- Ends a drone's fuselage and spreads the light of its white tail lamp.
- Seat: the flat end of the fuselage, an oval 45 mm wide and 42 mm high. The lens is bonded on and must continue the outer shape.
- Lamp: one 5 mm LED standing on that flat end, pointing aft, on the centre line and 1.3 mm below the oval's middle. Its flange is 5.8 mm across and 1 mm thick; its tip is 8.6 mm from the flat end.
- Length: up to 50 mm behind the seat.
- Load: air at 17 m/s and handling only.
- Weather: sun, rain and wet grass.
- Quantity: 40 a year.

This piece is a fairing and a lamp glass at once, so it is printed in translucent resin. At 40 a year a clear moulding wouldn't repay its tool. Bare, the resin would yellow and grow brittle in the sun, so once cured it is sprayed outside with a clear UV-blocking lacquer. The glue face is masked, so that the glue holds on the resin itself.

It closes the 45 x 42 mm oval over 42 mm to a blunt end about 8 mm across. The wall is 2 mm, which is also the width of the glue face on the fuselage. The last 12 mm are solid.

A bare LED in a hollow shell would light the wall unevenly. I therefore carry the light aft in a rod 8 mm across, which joins the solid end and makes it glow. The front of the rod is a sleeve with a 5.2 mm bore for the LED. It starts 1.2 mm behind the seat, clear of the LED's flange. The rod proper starts at 9 mm, 0.4 mm behind the LED's tip.

The part in CadQuery (millimetres):

```python
"""Tail lens.

X runs aft from the drone's nose and Z up: the seat is at x = 1958, and the LED's axis at y = 0, z = 55.
"""

import math
import cadquery as cq

HULL = (
    (50, 26, -19, 27, 2, 2), (66, 33, -34, 33, 2, 2), (120, 54, -84, 52, 2.6, 2.3), (175, 70, -123, 67, 3.3, 2.7),
    (230, 82, -151, 77, 4, 3), (303, 93, -176, 84, 4.8, 3.4), (380, 99, -191, 87, 5.4, 3.8), (524, 103, -200, 89, 6, 4.3),
    (700, 104, -202, 90, 6, 4.5), (1040, 104, -202, 90, 6, 4.5), (1150, 102, -197, 90, 6, 4.1), (1222, 99, -186, 90, 6, 3.7),
    (1300, 94, -167, 90, 5.8, 3.4), (1456, 80, -121, 90, 5, 2.9), (1700, 52, -46, 87, 3.6, 2.4), (1970, 21, 39, 77, 2.2, 2.1))
CROWN = 1.5  # degrees by which the top falls to both sides
TAIL_END = 1958
LENGTH = 2000


def sin(a):
    return math.sin(math.radians(a))


def cos(a):
    return math.cos(math.radians(a))


def tan(a):
    return math.tan(math.radians(a))


def row_at(rows, x):
    """The row at x, on curves that pass through all rows and never overshoot them."""
    k = min(max(sum(r[0] <= x for r in rows) - 1, 0), len(rows) - 2)
    rates = [[(v - u) / (b[0] - a[0]) for u, v in zip(a, b)] for a, b in zip(rows, rows[1:])]
    slopes = [rates[0], *([2 * p * q / (p + q) if p * q > 0 else 0 for p, q in zip(a, b)] for a, b in zip(rates, rates[1:])), rates[-1]]
    h = rows[k + 1][0] - rows[k][0]
    t = (x - rows[k][0]) / h
    return [(1 + 2 * t) * (1 - t) ** 2 * a + t * (1 - t) ** 2 * h * p + t * t * (3 - 2 * t) * b + t * t * (t - 1) * h * q
            for a, b, p, q in zip(rows[k], rows[k + 1], slopes[k], slopes[k + 1])]


def hull_point(x, angle, rows):
    """On the outer face; angle runs from the right side (0) over the top (90)."""
    _, half, z0, z1, above, below = row_at(rows, x)
    n = above if sin(angle) > 0 else below
    r = (abs(cos(angle)) ** n + abs(sin(angle)) ** n) ** (-1 / n)
    y, rise = half * r * cos(angle), r * sin(angle)
    return cq.Vector(x, y, (z0 + z1) / 2 + ((z1 - z0) / 2 - abs(y) * tan(CROWN) * (rise > 0)) * rise)


def hull_normal(x, angle, rows):
    around = hull_point(x, angle + 0.1, rows) - hull_point(x, angle - 0.1, rows)
    return around.cross(hull_point(x + 0.5, angle, rows) - hull_point(x - 0.5, angle, rows)).normalized()


def hull_ring(x, depth, rows, count=48):
    points = []
    for angle in (360 * (k - 1) / count for k in range(count)):
        n = hull_normal(x, angle, rows)
        points.append(hull_point(x, angle, rows) - cq.Vector(0, n.y, n.z) * (depth / (1 - n.x ** 2)))
    return cq.Wire.assembleEdges([cq.Edge.makeSpline(points, periodic=True, parameters=list(range(count + 1)))])


def hull(x0, x1, depth, rows, steps=4):
    """The solid body between two stations, that deep under the outer face."""
    return cq.Solid.makeLoft([hull_ring(x0 + (x1 - x0) * k / steps, depth, rows) for k in range(steps + 1)])


rows = (tuple(row_at(HULL, TAIL_END)), (1980, 19, 43, 76, 2.1, 2.1), (1993, 13, 50, 73, 2, 2), (LENGTH, 4, 57, 65, 2, 2))

# lamp socket and light guide
socket = (
    cq.Workplane("XZ", origin=(TAIL_END, 0, 55))
    .polyline([(1.2, 2.6), (1.2, 4), (31, 4), (31, 0), (9, 0), (9, 2.6)])
    .close()
    .revolve(360, (0, 0, 0), (1, 0, 0))
)

lens = (
    cq.Workplane(obj=cq.Solid.makeLoft(
        [hull_ring(TAIL_END + (LENGTH - TAIL_END) * sin(11.25 * k * 0.9) / sin(81), 0, rows, 16) for k in range(9)]))
    .cut(cq.Workplane(obj=hull(TAIL_END - 1, 1988, 2, rows)))
    .union(socket)
)

result = lens  # clear UV-blocking lacquer outside, none on the glue face
```
